- Catches used pipette tips, with remains of liquid, inside a pipetting robot. The user lifts it out, empties it and washes it.
- Datum: middle of the recess floor that it stands on, in mm.
- Recess: 73 × 97 with 3 mm corners, 4 deep, with a pocket 20 across and 1.5 deep at its middle.
- Tips are 50 long and 7 across at most. They drop in a row of eight, 63 long in y, at x +22; the row can be centred in y.
- A nest with a screw head stands at x +38.
- Tips pass above, with their ends at z 83, so stay under z 80.
- Should take the tips of one tray, 96.
- Must not leak; meets water, samples and 70% ethanol.
- Quantity: 300 a year, for at least five years.

Because it holds liquid, the bin should have no seam. A folded metal box would need welding all round. Polypropylene resists ethanol and samples, and a simple open-and-shut mould is spread over 1,500 bins in five years.

The tub is 74 × 98 mm at the rim and 61 mm high, with an even 2 mm wall. One degree of draft lets it off the core and narrows the foot to about 72 × 96 mm, which drops into the recess with 0.5 mm a side. Edges at the floor are rounded 4 mm outside and 2 mm inside, so the wall stays even and no dirt lodges.

The gate lies in a dimple 0.8 mm deep under the floor, over the recess's pocket, so its mark can't make the bin rock.

The tips fall 13 mm from the right wall. The bin holds 0.38 l; whether 96 tips settle in it without heaping up is to be tested.

The model, in build123d:

```python
"""Tip bin."""

from typing import NamedTuple
from build123d import *

UP = (Align.CENTER, Align.CENTER, Align.MIN)
CUT = Mode.SUBTRACT


class Block(NamedTuple):
    """The room that a piece or feature takes. A piece's origin is the middle of its block's underside."""
    left: float
    right: float
    front: float
    back: float
    bottom: float
    top: float

    def but(self, **faces):
        return self._replace(**faces)

    def mirrored(self):
        return self.but(left=-self.right, right=-self.left)

    @property
    def size(self):
        return Vector(self.right - self.left, self.back - self.front, self.top - self.bottom)

    @property
    def middle(self):
        return Vector(self.left, self.front, self.bottom) + self.size / 2

    @property
    def at(self):
        return Pos(self.middle.X, self.middle.Y, self.bottom)


FOOT_HIGH = 40
BASE = Block(-318, 318, 18, 533.5, FOOT_HIGH, 141)
DECK = Block(-346, 346, 21, 531, BASE.top, 153)
BASIN = Block(-338, 338, 42, 426, 150, DECK.top)  # the shallow basin in the robot's deck; the bin's recess is cut 4 deep into its floor
BIN, BIN_WALL, BIN_CORNER, BIN_DRAFT = Block(-241, -167, 114, 212, BASIN.bottom - 4, 207), 2, 6, 1
BIN_DIMPLE = 0.8


def tub(inset):
    """The bin's drafted form, so far inside its skin."""
    with BuildPart() as form:
        with BuildSketch(Plane.XY.offset(BIN.size.Z)):
            RectangleRounded(BIN.size.X - 2 * inset, BIN.size.Y - 2 * inset, BIN_CORNER - inset)
        extrude(amount=inset - BIN.size.Z, taper=BIN_DRAFT)
        fillet(form.edges().group_by(Axis.Z)[0], 2 * BIN_WALL - inset)
        with Locations((0, 0, inset)):
            Cone(9, 6, BIN_DIMPLE, align=UP, mode=CUT)
    return form.part


with BuildPart() as box:
    add(tub(0))
    add(tub(BIN_WALL), mode=CUT)

result = box.part
```
